- Keeps a plain pivot pin from working out of its bore at the foot of a robot's lower arm.
- Datum: the pin's axis on the lug's milled face.
- The pin's head is 52 mm across and ends flush with that face.
- In the head's centre is a grease nipple with an 11 mm hexagon. A grease gun and a socket for the hexagon must reach it with the pin secured.
- The lug has two M8 threads, 38 mm either side of the axis.
- The milled seat is about 100 × 72 mm, longer along the line of the threads.
- The pin is loaded across its axis only, so just small stray end forces arise.
- Indoor use; it is removed when the pin is drawn.
- 400 pieces a year.

With only stray end force to hold, a flat plate over the head is enough. It is laser-cut from 6 mm S235 and powder-coated, with no bend and no machining.

The outline follows its job: a 62 mm round covers the 52 mm head, and tapers to 11 mm radii round the two screws. It is 98 mm long, so it stays on the milled seat. The screw holes are 9 mm.

An 18 mm hole in the centre passes the grease gun and a slim socket for the nipple's hexagon. The plate still overlaps the pin's head by 17 mm all round.

It is symmetrical, so it can't be fitted the wrong way round.

The part in build123d (millimetres):

```python
"""Keeper plate."""

import math
from collections import namedtuple
from build123d import *

def polar(radius, angle, centre=(0, 0)):
    return centre[0] + radius * math.cos(math.radians(angle)), centre[1] + radius * math.sin(math.radians(angle))


DRAFT = 1.5
CLEARANCE = {3: 3.4, 4: 4.5, 5: 5.5, 6: 6.6, 8: 9, 10: 11, 12: 13.5, 16: 17.5, 20: 22}
Bolts = namedtuple("Bolts", "d length grip spots")
KEEPER_THICK = 6
KEEPER_BOLTS = Bolts(8, 20, KEEPER_THICK, ((38, 0), (-38, 0)))


def belt(*rounds):
    """An outline drawn counterclockwise round circles (x, y, radius); a negative radius is a hollow curve."""
    if len(rounds) == 1:
        return Face(Wire.make_circle(rounds[0][2], Plane((*rounds[0][:2], 0))))
    lines = []
    for (x0, y0, r0), (x1, y1, r1) in zip(rounds, rounds[1:] + rounds[:1]):
        normal = math.degrees(math.atan2(y1 - y0, x1 - x0) - math.acos((r0 - r1) / math.hypot(x1 - x0, y1 - y0)))
        lines.append(Edge.make_line(polar(r0, normal, (x0, y0)), polar(r1, normal, (x1, y1))))
    arcs = [Edge.make_tangent_arc(a @ 1, a % 1, b @ 0) for a, b in zip(lines, lines[1:] + lines[:1])]
    return Face(Wire([edge for pair in zip(lines, arcs) for edge in pair]))


def disc(d, at=(0, 0)):
    return belt((*at, d / 2))


def slab(outline, z0, z1, edge=0, draft=DRAFT):
    """The outline drawn from z0 to z1 with draft, and its far edge rounded."""
    way = 1 if z1 > z0 else -1
    sketch = Pos(0, 0, z0) * (outline if outline.normal_at().Z * way > 0 else -outline)
    with BuildPart() as block:
        extrude(sketch, abs(z1 - z0), taper=draft)
        if edge:
            fillet(block.faces().sort_by(Axis.Z)[-1 if way > 0 else 0].edges(), edge)
    return block.part


def holes_for(bolts, place=Pos(), thread=False):
    return [(*tuple((place * Pos(spot)).position)[:2], bolts.d if thread else CLEARANCE[bolts.d]) for spot in bolts.spots]


outline = belt((38, 0, 11), (0, 0, 31), (-38, 0, 11), (0, 0, 31))
thick = KEEPER_THICK
holes = holes_for(KEEPER_BOLTS) + [(0, 0, 18)]

with BuildPart() as sheet:
    extrude(outline, thick, dir=(0, 0, 1))
    add([slab(hole if isinstance(hole, Face) else disc(hole[2], hole[:2]), -1, thick + 1, draft=0) for hole in holes], mode=Mode.SUBTRACT)

result = sheet.part
```
